Under a robot's hose guide disc there is an open groove in which a slack hose can catch as the gripper turns. We want it filled on one half; 200 a year.

The datum is the tool axis at the disc's underside. The disc is 366 mm across and 8 mm thick, and may be drilled. Below it sits a round adapter, 300 mm across and 20 mm thick, and below that a plate 305 mm across and 10 mm thick, which lies on a beam 200 mm wide that runs along x. The slack hose is 8 mm across.

The half toward +y must stay open, because the gripper's own lead and air hose run there at about 163 and 176 mm radius. An M10 rod leaves the adapter along -x, 10 mm down, with a nut 5 mm thick against the adapter. The part must clear both. It carries only the rub of a hose.

I fill the groove with a half ring 28 mm thick. Its outer radius is 182 mm, 1 mm inside the disc, so a hose that slides down the disc's edge meets no step standing out. The inner radius is 156 mm, which leaves 6 mm round the adapter.

A ring of the adapter's thickness, 20 mm, would fall short over the beam: 10 mm would stay open between the two, and the 8 mm hose could still catch there. At 28 mm the ring leaves 2 mm over the beam and 3.5 mm round the plate.

The ring stops at y = -8 mm. That leaves 3 mm beside the M10 rod and keeps the whole +y half open for the lead and hose.

Three M6 threads, 14 mm deep, lie on a 169 mm radius: one in the middle and one near each end, so the ends can't lift. The screws come down through the disc and leave the underside smooth.

A flat shape with a constant section is quickly milled from 6061 plate. It is painted afterwards. Sharp edges would chafe the hose, so before painting those of the underside are rounded to 1 mm and the upright ones of the two ends to 2 mm. The upper edges lie against the disc, out of the hose's reach.

The model, in CadQuery:

```python
"""Guide rim. z = 0 is its underside, 28 mm below the underside of the disc; +z points up to the disc."""

from math import cos, radians, sin
import cadquery as cq

ADAPTER_T, MOUNT_T = 20, 10
GUIDE_D = 366


def polar(r, angle):
    return (r * cos(radians(angle)), r * sin(radians(angle)))


RIM_R, RIM_W = GUIDE_D / 2 - 1, 26
RIM_T = ADAPTER_T + MOUNT_T - 2  # 2 over the beam, too little for a hose of 8
RIM_ROUND, RIM_CORNER = 1, 2  # edges of the underside; upright edges of the ends
RIM_BOLTS = [polar(RIM_R - RIM_W / 2, a) for a in (192, 270, 348)]

# M6 taps, 14 deep, with the drill point below
thread, thread_depth, pitch = 6, 14, 1
d = thread - pitch
depth = thread_depth + 3 * pitch
tap = (
    cq.Workplane("XZ")
    .polyline([
        (0, 0),
        (thread / 2, 0),
        (thread / 2, -thread_depth),
        (d / 2, -thread_depth),
        (d / 2, -depth),
        (0, -depth - 0.3 * d),
    ])
    .close()
    .revolve(360, (0, 0), (0, 1))
)

window = cq.Workplane("XY").box(400, 208, RIM_T, centered=(True, False, False)).translate((0, -8, 0))

piece = (
    cq.Workplane("XY")
    .circle(RIM_R)
    .circle(RIM_R - RIM_W)
    .extrude(RIM_T)
    .cut(window)
    .edges("|Z")
    .fillet(RIM_CORNER)
    .faces("<Z")
    .edges()
    .fillet(RIM_ROUND)  # the upper edges lie against the disc
)
for x, y in RIM_BOLTS:
    piece = piece.cut(tap.translate((x, y, RIM_T)))

result = piece
```
